This is the landing gear for one side of a toy quadcopter of up to 80 g. The craft stands on two of them, and in a 1 m fall one may take the whole 0.8 J.

Datum: midway between two sockets in the body, in the plane of their mouths; x points outward, y lengthwise. The sockets are at y = +23 and -23 mm. Each is an oval hole, 4.6 x 3.2 mm and 9 mm deep, with its long axis along an arm that runs out at 45 degrees. Its mouth is chamfered to 5.1 x 3.7 mm. A 1.1 mm screw hole, 3.5 mm deep, lies 4.6 mm from the socket's centre toward the craft's middle. Both open in a flat face of 10.3 x 5.1 mm. The floor must be 36 mm below the mouths, so that the camera stays clear. Owners should be able to replace a broken one. We need 200,000 a year.

A fall on to one skid calls for a part that gives, so it is PP. Moulding it as a single U joins both legs by a runner and makes one piece of what could be three.

Each leg ends in an oval tenon, 4.4 x 3 mm and 6 mm long, with 0.2 mm of play in its socket. The tenon takes side loads and can't turn; one screw beside it only keeps it in. An oval foot of 10.2 x 4.8 mm and 1.1 mm thick bears on the body's flat face and carries the screw's head.

The legs taper from 5.8 x 3.8 mm under the foot, where their bending is greatest, to 3 mm at the runner. They splay by 4.4 mm outward and 4.3 mm lengthwise, for a wider stance. The runner's underside is 36 mm below the mouths. The weak spot is the tenon's root: a sideways blow bends it about as hard as the top of the leg, and it has less than half the section modulus, 5.7 against 12.5 mm³ along the arm. How the skid survives the 1 m fall is to be tested, with an eye on that root.

The part in CadQuery (millimetres):

```python
"""Skid."""

import math
import cadquery as cq

CLEAR = 1.6
SKID_U = 32.6
TENON, TENON_L, TENON_DRAFT = (4.4, 3), 6, 0.6  # oval like the leg
SKID_SCREW_U = 28
LEG = ((-1.1, -0.1, -0.1, 5.8, 3.8), (-7, 1.2, 1.2, 4.4, 3.5), (-15, 2.6, 2.7, 3.6, 3.3), (-23, 3.7, 3.8, 3.2, 3.1), (-31.5, 4.4, 4.3, 3, 3))  # z, outward, lengthwise, section along and across the arm
RUNNER_D, SKID_BEND = 3, 3
SKID_FOOT = (-1.8, 10.2, 4.8)  # shift along the arm, length, width


def slope(degrees):
    return math.tan(math.radians(degrees))


def oval(length, width, centre):
    """A level oval, its length along the arm."""
    return cq.Wire.assembleEdges(
        [
            cq.Edge.makeEllipse(
                length / 2,
                width / 2,
                pnt=cq.Vector(*centre),
                dir=cq.Vector(0, 0, 1),
                xdir=cq.Vector(1, 1, 0),
                angle1=a,
                angle2=a + 180,
            )
            for a in (0, 180)
        ]
    )


def tenon(length):
    """The skid's oval tenon, up from its root."""
    less = 2 * length * slope(TENON_DRAFT)
    return cq.Solid.makeLoft([oval(TENON[0] - d, TENON[1] - d, (0, half, z)) for z, d in ((0, 0), (length, less))], True)


def flare(high):
    """The chamfer round the tenon's root."""
    return cq.Solid.makeLoft([oval(TENON[0] + d, TENON[1] + d, (0, half, z)) for z, d in ((0, high), (high, -0.2))], True)


half = SKID_U / math.sqrt(2)
z, x, y = LEG[-1][:3]
floor = z - SKID_BEND
bend = SKID_BEND - 0.1

leg = cq.Solid.makeLoft([oval(along, across, (out, half + on, high)) for high, out, on, along, across in LEG])

runner = (
    cq.Workplane("YZ", origin=(x, 0, 0))
    .moveTo(half + y, z)
    .lineTo(half + y, floor + bend)
    .tangentArcPoint((half + y - bend, floor), relative=False)
    .lineTo(0, floor)
    .wire()
)
rail = cq.Solid.sweep(oval(RUNNER_D, RUNNER_D, (x, half + y, z)), [], runner.val())

shift, length, width = SKID_FOOT
foot = cq.Solid.extrudeLinear(
    oval(length, width, (shift / math.sqrt(2), half + shift / math.sqrt(2), 0)),
    [],
    cq.Vector(0, 0, LEG[0][0]),
)

seat = cq.Plane(origin=(0, half, 0), xDir=(1, 1, 0), normal=(0, 0, 1))
screw = cq.Workplane(seat).center(SKID_SCREW_U - SKID_U, 0).circle(CLEAR / 2).extrude(LEG[0][0])

result = (
    cq.Workplane(obj=leg)
    .union(rail)
    .union(foot)
    .union(tenon(TENON_L))
    .faces(">Z")
    .edges()
    .chamfer(0.3)
    .union(flare(0.4))
    .cut(screw)
    .mirror("XZ", union=True)
)
```
